A linear scale beside a grinding spindle's feed slide reads its height in steps of 0.1 µm. The bracket ties the scale's reader to the slide. Datum: x = 0 on the slide's side face, y = 0 on its front face, z = 0 at the reader's middle.
- Slide: two M4 threads at y 15, z ±20.
- Reader: its outer face also lies on x = 0, from y 63 to 79, 56 mm high, with two M4 threads at y 71, z ±20. It weighs 60 g.
- Fixed scale, sealed with lips that drag on the reader: outer face at x −2, front at y 80. The reader passes along it by 124 mm, at up to 50 mm/s.
- A spindle holder, as wide as the slide, is bolted to the slide's front.
- Dry air, 20 to 25 °C.
- Two per machine, 120 a year.

Slide and reader offer their threads in one plane, so a flat plate can join them without a bend or a step that would need setting.

What matters is that the reader doesn't sag against the slide. The plate stands on edge to its load, 56 mm high and 6 mm thick, with 56 mm between the two pairs of screws. Under the reader's 0.6 N it bends 0.6 × 56³ / (3 × 69,000 × 87,800) = 0.000006 mm, and shear adds 0.000005 mm. The reader also hangs beside the plate, 12 mm from middle to middle, and twists it by 0.6 × 12 × 56 / (26,000 × 3,760) = 0.000004 rad, which lowers it by another 0.00005 mm. That makes 0.06 µm, within one step of 0.1 µm, and it stays the same at every height.

The drag of the scale's seals counts for more, since it turns round with the feed. At 5 N, a usual limit for sealed scales, and 14 mm from the plate's middle, the same sums give 0.65 µm each way. The reading can therefore shift by up to 1.3 µm, or 13 steps, when the feed reverses. Heights must be set and compared on downward moves only, as the wheel grinds; then the drag always pulls the same way. On that condition aluminium is stiff enough, and a piece of 6061 is quickly milled.

The plate is 74 mm long. It starts 5 mm behind the slide's front, clear of the spindle holder, and ends level with the reader, 1 mm short of the scale. Its four holes are 4.5 mm wide for M4 screws, which leaves a little play to line up the reader before they are tightened.

The model, in FreeCAD:

```python
"""Reader bracket. The origin is on the spindle's axis at floor level; the brief's datum lies at x 180, y 195, z 1320."""

import FreeCAD as App
import Part
from FreeCAD import Vector

X = Vector(1, 0, 0)


def span(size, middle=0):
    return middle - size / 2, middle + size / 2


CLEAR = {4: 4.5}

GUIDE_30_HIGH = 45  # to the runner's top
WORK_Z = 885  # face of the chucks, the centring pad and the spinner
FEED, OVERTRAVEL = (-108, 16), 8  # 120 between the limit switches; below the chuck's face lie 5 of wheel wear, 1 of truing, and 2 to the stop, which keeps the wheel's ring off the chuck
WHEEL_Z = WORK_Z - FEED[0] - OVERTRAVEL
COLUMN_Y = (270, 530)
SLIDE_W = 360
SLIDE_Y = (195, COLUMN_Y[0] - GUIDE_30_HIGH)
SCALE_Y = (275, 303)
READER_Z = WHEEL_Z + 335
READER_BRACKET_T = 6
READER_SCREWS = [(SCALE_Y[0] - 9, z) for z in span(40, READER_Z)]  # (y, z)
READER_BRACKET_SCREWS = [(sum(SLIDE_Y) / 2, z) for z in span(40, READER_Z)]


def block(xs, ys, zs, r):
    """A box between coordinates; r rounds the edges that run along x."""
    box = Part.makeBox(xs[1] - xs[0], ys[1] - ys[0], zs[1] - zs[0], Vector(xs[0], ys[0], zs[0]))
    return box.makeFillet(r, [e for e in box.Edges if e.BoundBox.XLength > (xs[1] - xs[0]) / 2])


bracket = block((SLIDE_W / 2, SLIDE_W / 2 + READER_BRACKET_T), (SLIDE_Y[0] + 5, SCALE_Y[0] - 1), span(56, READER_Z), r=3)

# Clearance holes
holes = [Part.makeCylinder(CLEAR[4] / 2, READER_BRACKET_T + 2, Vector(SLIDE_W / 2 - 1, y, z), X) for y, z in READER_SCREWS + READER_BRACKET_SCREWS]

result = bracket.cut(holes)
Part.show(result)
```
